Please design the pin on which a drone's arm folds. It stands vertically through a moulded nylon fork and the arm's two knuckles. From the joint's mid-plane, each knuckle reaches from 15.0 to 19.3 mm and has a bronze bush with an 8.04 mm bore. The fork's ears lie outside them, from 20.6 to 24.25 mm, with reamed 8.0 mm holes; so it measures 48.5 mm over the ears.

At full thrust the arm pushes the upper knuckle inward with an estimated 710 N and pulls the lower one outward with the same. The arm is swung by hand through 125° several times a day, in rain and grit, and must stay free however firmly the pin is secured. A volunteer must be able to take it out with ordinary hand tools. 2,400 a year.

Rain and a bronze bush call for stainless steel, and 303 turns freely from bar. The shank is 7.98 mm, which leaves 0.06 mm in the bushes.

The ears answer the 710 N with 710 x 17.15 / 22.4 = 544 N each, 5.3 mm from the knuckle's middle. That bends the pin with 2.9 N m, or about 57 MPa, far below what 303 bears.

To keep the arm free, the shank is a shoulder 48.8 mm long, 0.3 more than the ears measure. Below it the pin steps down to an M5 thread, so a washer and locknut pull up against the shoulder's end. The 0.3 spares the nylon: moulded ears can easily come out 0.2 mm over their 48.5, and on a shoulder of just that length the nut would pinch them by as much. This one still leaves them 0.1 mm. A short relief lets the thread run out before the step.

The head is 11 mm across and only 2.5 high. A 4 mm hexagon socket, 3 mm deep, holds the pin while the nut is turned. It is drilled first to give the broach's chips somewhere to go.

CAD program (CadQuery, mm):

```python
"""Pivot pin."""

import math
import cadquery as cq

DRAFT = 0.6
PIVOT_Y = 29
EAR_OUT = 24.5
PIN_D = 8


def tan(angle):
    return math.tan(math.radians(angle))


PIN_SEAT = EAR_OUT - (PIVOT_Y - 5.5) * tan(DRAFT)
PIN_FLOAT = 0.3  # the shoulder outreaches the ears, which can be moulded 0.2 over size


def pin_outline():
    """Head above z = 0, a shoulder a little longer than the ears measure, and an M5 end behind a relief."""
    r, grip = PIN_D / 2 - 0.01, 2 * PIN_SEAT + PIN_FLOAT
    end = [(1.95, -grip), (1.95, -grip - 1.5), (2.5, -grip - 1.5), (2.5, -grip - 8.5), (2, -grip - 9), (0, -grip - 9)]
    return [(0, 2.5), (4.8, 2.5), (5.5, 1.8), (5.5, 0), (r, 0), (r, 0.3 - grip), (r - 0.3, -grip), *end]


PIN_KEY, PIN_SOCKET = 4, 3

outline = pin_outline()
top = outline[0][1]
socket = (
    cq.Workplane("XY", origin=(0, 0, top))
    .polygon(6, PIN_KEY / math.cos(math.pi / 6))
    .extrude(-PIN_SOCKET)
)
bore = cq.Workplane("XY", origin=(0, 0, top)).circle((PIN_KEY + 0.1) / 2).extrude(-PIN_SOCKET - 1)
pin = (
    cq.Workplane("XZ")
    .polyline(outline)
    .close()
    .revolve(360, (0, 0), (0, 1))
    .cut(socket)
    .cut(bore)
)

result = pin
```
